A robot's forearm hangs in its own bearing, but a reducer behind it does the turning, and the reducer has a bearing too. Between the reducer's output and the forearm's hub a gap remains, about 1 mm wide. It differs from robot to robot with the tolerances of housing, bearings and reducer. If the screws pull that gap shut, the two bearings strain each other. We need something to fill it.

Reducer output: flat face 62 mm across, with eight M4 threads on a 46 circle. From its centre a 26 mm shaft stands out 1 mm and turns at up to 4,400 rpm. The hub has a flat-bottomed recess of 63 mm, with matching screw holes and a 27 mm bore in the middle, which leaves room for the shaft's end.

The screws clamp the joint with about 6 kN each, and 74 N m must pass through it. It runs dry inside a sealed nose. One per robot, 300 a year.

No fixed thickness can suit every robot, so this is a flat steel ring that is finished last. It is laser-cut from sheet thicker than needed. Then both faces are ground to the gap measured on its own robot with the forearm's bearing clamped, within 0.005 mm. The nominal thickness is 1 mm. A stack of foils would add faces that settle.

Torque passes by friction: 8 × 6 kN × 0.1 × 23 mm = 110 N m, against 74. The ring covers the whole 62 mm output face, which keeps the pressure near 48 kN / 2,280 mm² = 21 MPa, easy for S235.

The 28 mm bore clears the fast shaft by 1 mm all round. Eight 4.5 mm holes pass the screws, which also keep the ring in place, so it needs no close fit at its edge.

CAD program (FreeCAD, mm):

```python
"""J4 shim. It is ground to the gap that is measured on each robot with the forearm's bearing clamped, within 0.005, so that neither bearing strains the other."""

import math
import FreeCAD as App
import Part
from FreeCAD import Vector


def polar(r, angle):
    return r * math.cos(math.radians(angle)), r * math.sin(math.radians(angle))


def ring(pcd, count):
    """Points on a bolt circle; they straddle the x axis."""
    return [polar(pcd / 2, 180 / count + k * 360 / count) for k in range(count)]


CLEAR = {3: 3.4, 4: 4.5, 5: 5.5, 6: 6.6, 8: 9, 10: 11, 12: 13.5, 16: 18}
J4_GEAR_OUT_D = 62
J4_GEAR_OUT_PCD = 46
J4_GEAR_OUT_SCREWS = 8
J4_GEAR_OUT_THREAD = 4
J4_SHAFT_D = 26
J4_SHIM_T = 1

HUB_BORE = J4_SHAFT_D + 1


def clearance(pcd, screws, thread):
    """The clearance holes that match tapped ones, to be cut out of the shim."""
    return [Part.makeCylinder(CLEAR[thread] / 2, J4_SHIM_T, Vector(x, y, 0)) for x, y in ring(pcd, screws)]


shim = Part.makeCylinder(J4_GEAR_OUT_D / 2, J4_SHIM_T)
shim = shim.cut(Part.makeCylinder(HUB_BORE / 2 + 0.5, J4_SHIM_T))
for hole in clearance(J4_GEAR_OUT_PCD, J4_GEAR_OUT_SCREWS, J4_GEAR_OUT_THREAD):
    shim = shim.cut(hole)

result = shim
Part.show(result)
```
